On the outside of a toy robot's right thigh the hip screw would be in plain view, and its washer could reach a child if the screw worked loose. A red trim piece is to cover the place. Distances h run outward from the thigh's seam; positions are (y back, z up).

1. The thigh's face is domed: along its middle, h is 13.6 at z 120, 12.5 at z 132 and 11.0 at z 142.
2. Two 2.5 mm holes go through the thigh's wall at (3, 121) and (-6.5, 121).
3. Hip at (4, 142): a 7 mm seat up to h 11.6, a 5 mm washer up to h 12.1, then a screw head 4 mm wide and 1.6 mm high. The thigh and its seat swing 15° each way round washer and screw, with up to 0.09 mm of play to any side. The screw is put in with thread locker.
4. The screw must be reachable with the trim in place; the washer must not get out.
5. It stands no more than 4 mm proud of the thigh.
6. 200,000 a year.

Reaching the screw while trapping the washer comes down to one stepped hole. The outer part is about 4.5 mm wide: the 4 mm head has 0.25 mm all round and the driver gets in, but the 5 mm washer cannot pass. The screw itself can, so only its thread locker keeps it from a child. Behind it a pocket, about 7.5 mm wide, clears the washer and its seat. The pocket ends at h 12.4, 0.3 mm beyond the washer.

The plate stands 3.2 mm proud, so the screw head ends about 0.5 mm below its face. Its back follows the thigh's dome with a 0.06 mm gap for cement. Two 2.4 mm pegs enter the thigh's holes and set position and angle while the cement cures. Plain pegs would not do so closely enough. Each would have 0.05 mm of play and they stand 9.5 mm apart, so at the hip, 21 mm higher, the plate could sit 0.1 / 9.5 × 21 = 0.22 mm to one side. With the thigh's own 0.09 mm that is 0.31 mm, against 0.25 mm round the screw's head: the plate could rub on the head and work the screw loose. So each peg has three crush ribs, 2.6 mm across, which take up its play. That leaves 0.25 - 0.09 = 0.16 mm for moulding errors, where a 4.3 mm hole would leave only 0.15 - 0.09 = 0.06 mm, and the 4.5 mm hole still holds the washer back.

I mould it in red ABS, which needs no paint and cements well to a thigh of the same plastic. The edge is drafted 3° and has a small step 2 mm above the thigh.

The part in build123d (millimetres):

```python
"""Right thigh plate."""

import math
from bisect import bisect
from functools import cache
from itertools import accumulate
from build123d import *

DRAFT = 1.0
SKIN_DRAFT = 2.0
PEG_D = 2.4
PEG_RIB_D = 2.6  # across a peg's crush ribs, which fill the thigh's 2.5 hole
HIP = (4, 142)
HIP_FACE = 11.6
HIP_FLOAT = 0.2
HIP_WASHER = (5, 0.3)
THIGH = {
    1: [(96.5, -20.8, 10, 13.8, 4.6, 3), (108, -18.6, 12.6, 14, 4, 3), (120, -16.8, 17.5, 13.6, 3.2, 2.7), (132, -15, 20.7, 12.5, 2.7, 2.4), (142, -14, 21.7, 11, 2.5, 2.3), (153.5, -13, 21.7, 8.5, 2.5, 2.3)],
    -1: [(96.5, -20.8, 10, 17.2, 5.5, 3), (108, -18.6, 12.6, 17.3, 4.3, 3), (120, -16.8, 17.5, 17.6, 3.7, 3.3), (132, -15, 20.7, 17, 3.4, 3.9), (142, -14, 21.7, 15.6, 3.4, 4.2), (153.5, -13, 21.7, 14, 3.4, 4.2)],
}
THIGH_ENDS = (1.2, 0.6, 0.6, 0.6), (12, 14, 10.5, 8)
PLATE = [(-4, 146.7), (9, 146.7), (8, 113.5), (0, 113), (-3, 117), (-10, 115.5), (-13.5, 121), (-5, 128.5)]
PLATE_T, PLATE_PEGS = 3.2, [(3, 121), (-6.5, 121)]
X, Y, Z = Vector(1, 0, 0), Vector(0, 1, 0), Vector(0, 0, 1)


def sideways(side):
    """The axes of a half that parts on x = 0: a point is (y, z) and a height runs toward that side."""
    return Y, Z, X * side


def spot(axes, at, height):
    return axes[0] * at[0] + axes[1] * at[1] + axes[2] * height


def slope(degrees):
    return math.tan(math.radians(degrees))


def outline(axes, points, height, grow=0.0, radius=0.0):
    """A closed wire through points, grown all round, its corners rounded (by radius, or by a point's third number) as far as the sides allow."""
    flat = [Vector(p[0], p[1]) for p in points]
    turn = math.copysign(1, sum(a.cross(b).Z for a, b in zip(flat, flat[1:] + flat[:1])))
    corners = []
    for given, a, p, b in zip(points, flat[-1:] + flat[:-1], flat, flat[1:] + flat[:1]):
        u, v = (p - a).normalized(), (b - p).normalized()
        half, way = math.radians(u.get_angle(v)) / 2, math.copysign(1, u.cross(v).Z)
        tip = p + Vector(u.Y + v.Y, -u.X - v.X).normalized() * (turn * grow / math.cos(half))
        r = min(given[2] if len(given) > 2 else radius, 0.47 * min((p - a).length, (b - p).length) / math.tan(half))
        r = max(r + grow * turn * way, 0.2) if radius else 0
        crown = tip + (v - u).normalized() * (r / math.cos(half) - r)
        corners.append([spot(axes, tuple(q), height) for q in (tip - u * r * math.tan(half), crown, tip + v * r * math.tan(half))])
    edges = []
    for corner, after in zip(corners, corners[1:] + corners[:1]):
        edges += [Edge.make_three_point_arc(*corner)] if radius else []
        edges.append(Edge.make_line(corner[2], after[0]))
    return Wire(edges)


def block(axes, points, start, end, grow=0.0, radius=0.0, draft=DRAFT):
    """An outline drawn from one height to another, narrowing on its way by the draft (widening, if that is negative)."""
    if not draft:
        return Solid.extrude(Face(outline(axes, points, start, grow, radius)), axes[2] * (end - start))
    return Solid.make_loft([outline(axes, points, start, grow, radius), outline(axes, points, end, grow - abs(end - start) * slope(draft), radius)], ruled=True)


def post(axes, at, d, start, end, draft=DRAFT):
    """A round post of diameter d at its start, narrowing toward its end by the draft."""
    plane = Plane(spot(axes, at, start), x_dir=axes[0] * 0.6 + axes[1] * 0.8, z_dir=axes[2] * (end - start))
    if not draft:
        return Solid.make_cylinder(d / 2, abs(end - start), plane)
    return Solid.make_cone(d / 2, d / 2 - abs(end - start) * slope(draft), abs(end - start), plane)


def turning(axes, at, profile):
    """A profile of (radius, height), revolved about the height's axis through a point."""
    across = axes[0] * 0.6 + axes[1] * 0.8
    wire = Wire.make_polygon([spot(axes, at, h) + across * r for r, h in profile])
    return Solid.revolve(Face(wire), 360, Axis(spot(axes, at, 0), axes[2]))


def blend(rows, place):
    """The row at any place, on curves that pass through the given rows and never overshoot them."""
    rates = [[(v - u) / (b[0] - a[0]) for u, v in zip(a, b)] for a, b in zip(rows, rows[1:])]
    slopes = [rates[0], *([2 * p * q / (p + q) if p * q > 0 else 0 for p, q in zip(a, b)] for a, b in zip(rates, rates[1:])), rates[-1]]
    k = min(max(bisect([r[0] for r in rows], place) - 1, 0), len(rows) - 2)
    h = rows[k + 1][0] - rows[k][0]
    t = min(max((place - rows[k][0]) / h, 0), 1)
    return [(1 + 2 * t) * (1 - t) ** 2 * a + t * (1 - t) ** 2 * h * p + t * t * (3 - 2 * t) * b + t * t * (t - 1) * h * q for a, b, p, q in zip(rows[k], rows[k + 1], slopes[k], slopes[k + 1])]


def stations(rows, ends, inset):
    """Rows for a loft: set in by inset, rounded at the ends, and closer together where the outline turns."""
    first, last = (rows[k][0] + way * (inset if ends[k] else -inset) for k, way in ((0, 1), (-1, -1)))
    fine = []
    for k in range(241):
        place = first + (last - first) * (1 - math.cos(math.pi * k / 240)) / 2
        row, before, after = (blend(rows, place + d) for d in (0, -1, 1))
        shrink = [inset * math.hypot(1, (after[i] - before[i]) / (after[0] - before[0] or 1)) for i in (1, 2, 3)]
        for end, gone in zip(ends, (place - first, last - place)):
            if end and gone < (length := max(end[0] - inset, 0.6)):
                fall = 1 - math.sqrt(1 - (0.99 * (1 - gone / length)) ** 2)
                shrink = [s + max(e - inset, 0.15) * fall / 0.86 for s, e in zip(shrink, end[1:])]
        fine.append((place, row[1] + shrink[0], row[2] - shrink[1], row[3] - shrink[2], *row[4:]))
    steps = [max(math.hypot(b[0] - a[0], b[i] - a[i]) for i in (1, 2, 3)) for a, b in zip(fine, fine[1:])]
    angles = [[math.atan2(b[i] - a[i], b[0] - a[0]) for i in (1, 2, 3)] for a, b in zip(fine, fine[1:])]
    turns = [0, *(max(abs(q - p) for p, q in zip(a, b)) for a, b in zip(angles, angles[1:]))]
    places = [0, *accumulate(steps)]
    gaps = [min(6, 0.3 * s / max(t, 1e-9)) for s, t in zip(steps, turns)]
    gaps = [min(max(g, 0.4) + 0.35 * abs(p - q) for g, q in zip(gaps, places)) for p in places[:-1]]
    run = [0, *accumulate(s / g for s, g in zip(steps, gaps))]
    count, out = max(round(1.6 * run[-1]), 36), []
    for k in range(count + 1):
        i = min(bisect(run, here := run[-1] * k / count), 240)
        out.append([p + (q - p) * (here - run[i - 1]) / (run[i] - run[i - 1]) for p, q in zip(fine[i - 1], fine[i])])
    return out


def skin(axes, rows, ends=(None, None), inset=0.0, along=1):
    """Half of a sculpted body, lofted through rows along the first (0) or second (1) of the axes. It leans in from the parting all round, for draft."""
    rows, lean, past, wires = stations(rows, ends, inset), slope(SKIN_DRAFT), 0.3, []
    middle, reach = (rows[0][0] + rows[-1][0]) / 2, (rows[-1][0] - rows[0][0]) / 2
    for place, low, high, height, *fullness in rows:
        def point(across, up):
            at = (across, place - lean * up * 0.6 * (place - middle) / reach)
            return spot(axes, at if along else at[::-1], up)

        crest, edges = (low + high) / 2, []
        for edge, n in zip((low, high), fullness):
            f = (8 * 2 ** (-1 / n) - 4) / 3
            side = edge + math.copysign(min(lean * height, 0.3 * abs(crest - edge)), crest - edge)
            edges.append(Edge.make_bezier(point(edge, -past), point(edge + (side - edge) * f, height * f), point(crest + (side - crest) * f, height), point(crest, height)))
        wires.append(Wire([*edges, Edge.make_line(point(low, -past), point(high, -past))]))
    return trimmed(Solid.make_loft(wires), axes, 0).solid()


def trimmed(body, axes, height):
    """What lies above a height."""
    return body.split(Plane(axes[2] * height, z_dir=axes[2]), Keep.TOP)


def peg(axes, at, d, root, tip, draft=0.0):
    """A peg with a lead-in at its tip."""
    back, r = math.copysign(0.4, root - tip), d / 2 - abs(tip - root) * slope(draft)
    return turning(axes, at, [(0, root), (d / 2, root), (r, tip + back), (r - 0.3, tip), (0, tip)])


def cut(*tools):
    """Takes tools away from the piece that is being built."""
    add(list(tools), mode=Mode.SUBTRACT)


ALONG_X = sideways(1)


@cache
def thigh_skin(side, w=0.0):
    return skin(sideways(side), THIGH[side], THIGH_ENDS, w)


def washer_room():
    return post(ALONG_X, HIP, 7.8, 5, HIP_FACE + HIP_FLOAT + HIP_WASHER[1] + 0.3)


def crush_ribs(y, z):
    """Three ribs on a peg, behind its plain tip: the corners of a triangle, cut round."""
    corners = [(y, z + 1.5), (y - 1.3, z - 0.75), (y + 1.3, z - 0.75)]
    return peg(ALONG_X, (y, z), PEG_RIB_D, 15, 11.5) & block(ALONG_X, corners, 11, 16, draft=0)


@cache
def make_left_thigh_plate():
    """The hip's screw is reached through its hole, and the washer stays caught behind it."""
    with BuildPart() as plate:
        add(thigh_skin(1, 1.2 - PLATE_T) & block(ALONG_X, PLATE, 5, 20, 0.5, 2.5, 3))
        add(thigh_skin(1, -PLATE_T) & block(ALONG_X, PLATE, 5, 20, -0.1, 2.5, 3))
        cut(thigh_skin(1, -0.06), washer_room(), post(ALONG_X, HIP, 4.8, 5, 20))  # about 4.5 wide round the screw's head
        for at in PLATE_PEGS:
            add(peg(ALONG_X, at, PEG_D, 15, 10.5))
            add(crush_ribs(*at))
    return plate.part


def point(place, *at):
    return [round(v, 4) for v in (place * Pos(*at)).position]


piece = make_left_thigh_plate()

with BuildPart() as other:
    add(piece.mirror(Plane.YZ))

result = other.part
```
